- A refrigerator door has a spare 16 mm round hole in its front. It needs a neat cover that stays on when the door is wiped.
- The door's skin is painted steel, 0.6 mm thick. Behind it is a hollow space; a cable crosses it, so keep within 12 mm of the skin's front face.
- Fitted from the front by thumb, without tools or glue. The rear cannot be reached.
- At the same height on the door's other side sits a lock with a round bezel, 20 mm across. The two should look like a pair.
- No load but the wiping cloth. Water, detergent and 70% ethanol, for ten years.
- One for each refrigerator, 12,000 a year.

Only the front can be reached, so the cap has to snap in. Polypropylene bends without cracking and is not harmed by ethanol; the cap is injection-moulded in one piece.

- **Face.** A disc 20 mm across matches the lock's bezel and laps the hole by 2 mm. It is 1.2 mm thick with a rounded edge, so a cloth slides over it.
- **Ring.** Behind the disc, a ring of 15.8 mm centres the cap in the hole.
- **Barbs.** Two barbs stand 0.4 mm beyond the hole's edge. They sit 0.8 mm behind the disc, which leaves 0.2 mm for paint on the 0.6 mm sheet. Their ledges are square, so the cap does not work loose; their long slopes let a thumb press it in.
- **Arms.** Each barb sits on an arm cut free along the ring, about 6 mm from its root. Bending 0.4 mm strains it by 1.5 × 1 × 0.4 / 6² = 1.7%. An arm standing 4 mm straight back would see more than twice that.

The model, in build123d:

```python
"""Blanking cap."""

from build123d import *

SHEET = 0.6
SNAP_D = 16
SNAP_BEAD = 0.4
SNAP_PLAY = 0.2
SNAP_H = 4
SNAP_WINDOW = 9
SNAP_SLIT = 1.5
BEZEL_D = 20


def poly(points, r=0, grow=0):
    """A sketch from its corners; a third number is that corner's radius."""
    if sum(a[0] * b[1] - a[1] * b[0] for a, b in zip(points, points[1:] + points[:1])) < 0:
        points = points[::-1]
    with BuildSketch() as sketch:
        Polygon(*[p[:2] for p in points], align=None)
        for u, v, *own in points:
            if radius := own[0] if own else r:
                fillet(sketch.vertices().sort_by_distance((u, v, 0))[0], radius)
        if grow:
            offset(amount=grow, kind=Kind.INTERSECTION)
    return sketch.face()


def rect(u0, u1, v0, v1, r=0, grow=0):
    return poly([(u0 - grow, v0 - grow), (u1 + grow, v0 - grow), (u1 + grow, v1 + grow), (u0 - grow, v1 + grow)], r and r + grow)


def prisms(axis, start, end, sketches, draft=0, r=0):
    """Sketches in the other two axes, extruded from start to end and narrowing by the draft; r rounds the end."""
    plane = {"x": Plane.YZ.offset(start), "y": Plane.XZ.offset(-start), "z": Plane.XY.offset(start)}[axis]
    run = (0, 0, abs(end - start))
    faces = sketches if isinstance(sketches, list) else [sketches]
    solids = [Solid.extrude_taper(f, run, draft) if draft else Solid.extrude(f, run) for f in faces]
    if r:
        solids = [s.fillet(r, s.faces().sort_by(Axis.Z)[-1].edges()) for s in solids]
    return [plane.location * (s if (end > start) != (axis == "y") else s.mirror(Plane.XY)) for s in solids]


def cut(*extrusion):
    add(prisms(*extrusion), mode=Mode.SUBTRACT)


def spun(profile):
    """Revolves a profile of (r, z) about z."""
    revolve(Plane.XZ * poly(profile), Axis.Z)


def snap_ring(grip, lead_out=0):
    """Below z = 0: it centres in a round hole. Two arms, cut free along its rim, spring their barbs behind a wall as thick as the grip"""
    r, ledge, half = SNAP_D / 2, -grip - SNAP_PLAY, SNAP_WINDOW / 2
    crest, tip = ledge - lead_out, ledge - SNAP_H
    barb = Plane.XZ * poly([(r - 0.5, ledge), (r - 0.1, ledge), (r + SNAP_BEAD, crest), (r + SNAP_BEAD, crest - 0.3), (r - 0.2, tip), (r - 0.5, tip)])
    with BuildPart() as part:
        spun([(r - 1.1, 0), (r - 0.1, 0), (r - 0.1, ledge), (r - 0.2, tip), (r - 1, tip)])
        for side in (Location(), Rot(0, 0, 180)):
            revolve(side * barb, Axis.Z, 30)
            cut("z", 0, ledge, side * rect(0, SNAP_D, -half, half))
            cut("z", 0, tip, side * rect(0, SNAP_D, half - SNAP_SLIT, half))
    return part.part


with BuildPart() as part:
    spun([(0, 0), (BEZEL_D / 2, 0), (BEZEL_D / 2, 1.2, 0.6), (0, 1.2)])
    add(snap_ring(SHEET))

result = part.part
```
